A disposable tip for 10 µL pipettes hangs in a plastic deck until a nozzle picks it up. Heights are from the deck's top face.

- Deck: 1.5 mm thick, with a 4.6 mm hole that narrows 1° a side downward; neighbours at 9 mm pitch. The tip must stand on it and lift out freely.
- Room: floor at −28.8 mm, lid at +7.5 mm.
- Nozzle: 2.7 mm across its end, widening 1 mm in 16 on diameter. It seals at 12.5 N and must never touch the filter. An ejector later pushes on the mouth.
- Filter: porous plug, 2 mm across and 3 mm long, wedged in from the mouth.
- Liquid: 10 µL, with marks at 2 and 10 µL; 14 µL must stay below the filter.
- Reach: 22 mm down a 5 mm bore.
- Abuse: 50 N for a moment.
- Shop limits: walls of about 0.7 mm, thinner only over the last 2 mm; bores +0.03/−0.04 mm.
- 28.8 million a year.

Translucent polypropylene lets the level be read and moulds quickly in many cavities. The tip is 31 mm long, 25.5 mm of it below the deck's top.

Eight collar ribs end square on the deck, so the 4.3 mm neck cannot wedge in its hole. They bear on 2.8 mm²; 50 N gives 18 MPa, against a yield of about 32 MPa.

The 4.3 mm mouth leads the nozzle in. A round bead of 2.72 mm bore seals on it, in the neck below the ribs, where the wall can stretch. A ledge stops the nozzle 1 mm above the filter.

The filter's seat tapers from 1.92 to 1.86 mm, a wedge of 0.08 to 0.14 mm. Below it, 16.7 µL fits. Small outside steps mark the levels.

The cone's wall is about 0.7 mm and thins to a 0.9 mm point over 2 mm, round a 0.35 mm orifice. Apart from the bead, which springs off the core pin, the bore widens all the way to the mouth.

The model, in FreeCAD:

```python
"""Tip. Heights here are from its point; the deck's top face is at SHOULDER_Z, 25.5 mm up."""

import FreeCAD as App
import Part
from FreeCAD import Vector
from math import pi, radians, tan

TIP_L, COLLAR_H, TIP_DRAFT = 31, 5.5, 1
RIM_D, RIM_H = 5.8, 0.8
BAND_D, BAND_H = 5.3, 3.4
FINS, FIN_D, FIN_DRAFT = 8, 5.7, 0.5  # the collar's ribs, on whose ends the tip stands
MOUTH_D, MOUTH_H = 4.3, 2.5  # depth
TIP_WALL, FIN_T = 0.7, 0.8
POINT_D, POINT_H = 0.9, 2  # the wall runs out to the point over the longest bevel that the shop fills
ORIFICE_D, STEM_BORE, STEM_H = 0.35, 0.5, 6
CONE_TOP = 19  # stem and cone hold 16.7 uL under the filter
MARKS_UL, MARK_STEP = (2, 10), 0.06  # level marks: fine steps round the cone
FILTER_H = 3
SEAT_LOW_D, SEAT_HIGH_D = 1.86, 1.92  # the taper in which the plug is wedged
SOCKET_TAPER, SOCKET_H, LEDGE = 1 / 16, 8, 0.2  # the ledge at its end keeps the nozzle 1 off the filter
SEAL_D, SEAL_Z, BEAD, BEAD_H = 2.72, 24.6, 0.05, 0.8  # a round bead seals, in the plain neck under the ribs
NECK_D = 4.3  # in the deck's hole
SHOULDER_Z = TIP_L - COLLAR_H
FILTER_TOP, LEDGE_Z = CONE_TOP + FILTER_H, TIP_L - SOCKET_H


def level(microlitres):
    """Radius and height of the surface of so much liquid in the tip's cone."""
    stem = pi / 12 * STEM_H * (ORIFICE_D**2 + ORIFICE_D * STEM_BORE + STEM_BORE**2)
    taper = (SEAT_LOW_D - STEM_BORE) / (CONE_TOP - STEM_H)
    d = (STEM_BORE**3 + 12 / pi * taper * (microlitres - stem)) ** (1 / 3)
    return d / 2, STEM_H + (d - STEM_BORE) / taper


def socket(z, offset=0):
    """Radius and height of a point on the socket's taper, or so far outside it."""
    return (SEAL_D + SOCKET_TAPER * (z - SEAL_Z)) / 2 + BEAD + offset, z


def vectors(points):
    """Points given as (radius, z), in the XZ plane."""
    return [Vector(r, 0, z) for r, z in points]


def turned(edges):
    """The solid that a closed outline makes round the tip's axis."""
    return Part.Face(Part.Wire(edges)).revolve(Vector(0, 0, 0), Vector(0, 0, 1), 360)


def drafted(d, h, draft):
    """A round of diameter d at the mouth, narrowing down from it."""
    return Part.makeCone(d / 2, d / 2 - h * tan(radians(draft)), h, Vector(0, 0, TIP_L), Vector(0, 0, -1))


def tip_bore():
    """The room in the tip. It widens all the way to the mouth but for the bead, which strips off the core pin."""
    under, over = socket(SEAL_Z - BEAD_H / 2), socket(SEAL_Z + BEAD_H / 2)
    # stem, cone, filter seat, its lead-in, ledge
    lower = Part.makePolygon(vectors([
        (0, 0), (ORIFICE_D / 2, 0), (STEM_BORE / 2, STEM_H), (SEAT_LOW_D / 2, CONE_TOP),
        (SEAT_HIGH_D / 2, FILTER_TOP), socket(LEDGE_Z, -LEDGE), socket(LEDGE_Z), under]))
    bead = Part.Arc(*vectors([under, socket(SEAL_Z, -BEAD), over])).toShape()
    # socket and mouth
    upper = Part.makePolygon(vectors([
        over, socket(TIP_L - MOUTH_H), (MOUTH_D / 2, TIP_L), (0, TIP_L), (0, 0)]))
    return turned(lower.Edges + [bead] + upper.Edges)


# the outside as (radius, z): point, stem, cone with its level marks, filter seat, neck
skin = [(POINT_D / 2, 0), (ORIFICE_D / 2 + TIP_WALL, POINT_H), (STEM_BORE / 2 + TIP_WALL, STEM_H)]
for r, z in map(level, MARKS_UL):
    skin += [(r + TIP_WALL, z), (r + TIP_WALL + MARK_STEP, z)]
skin += [(SEAT_LOW_D / 2 + TIP_WALL, CONE_TOP), (SEAT_HIGH_D / 2 + TIP_WALL, FILTER_TOP),
         socket(LEDGE_Z, TIP_WALL), (NECK_D / 2, SHOULDER_Z), socket(TIP_L - BAND_H, TIP_WALL)]

# rim, band and ribs, from the mouth
rim = drafted(RIM_D, RIM_H, TIP_DRAFT)
band = drafted(BAND_D, BAND_H, TIP_DRAFT)
fin_low = FIN_T / 2 - COLLAR_H * tan(radians(FIN_DRAFT))  # half a rib's thickness at the shoulder
flats = Part.makePolygon([
    Vector(-FIN_T / 2, -FIN_D, TIP_L),
    Vector(FIN_T / 2, -FIN_D, TIP_L),
    Vector(fin_low, -FIN_D, SHOULDER_Z),
    Vector(-fin_low, -FIN_D, SHOULDER_Z),
    Vector(-FIN_T / 2, -FIN_D, TIP_L),
])
slab = Part.Face(flats).extrude(Vector(0, 2 * FIN_D, 0))
fin = drafted(FIN_D, COLLAR_H, FIN_DRAFT).common(slab)
collar = [rim, band]
for n in range(FINS // 2):
    collar.append(fin.rotated(Vector(0, 0, 0), Vector(0, 0, 1), n * 360 / FINS))

outline = Part.makePolygon(vectors([(0, 0), *skin, (0, TIP_L - BAND_H), (0, 0)]))
tip = turned(outline.Edges).multiFuse(collar).removeSplitter().cut(tip_bore())

result = tip
Part.show(result)
```
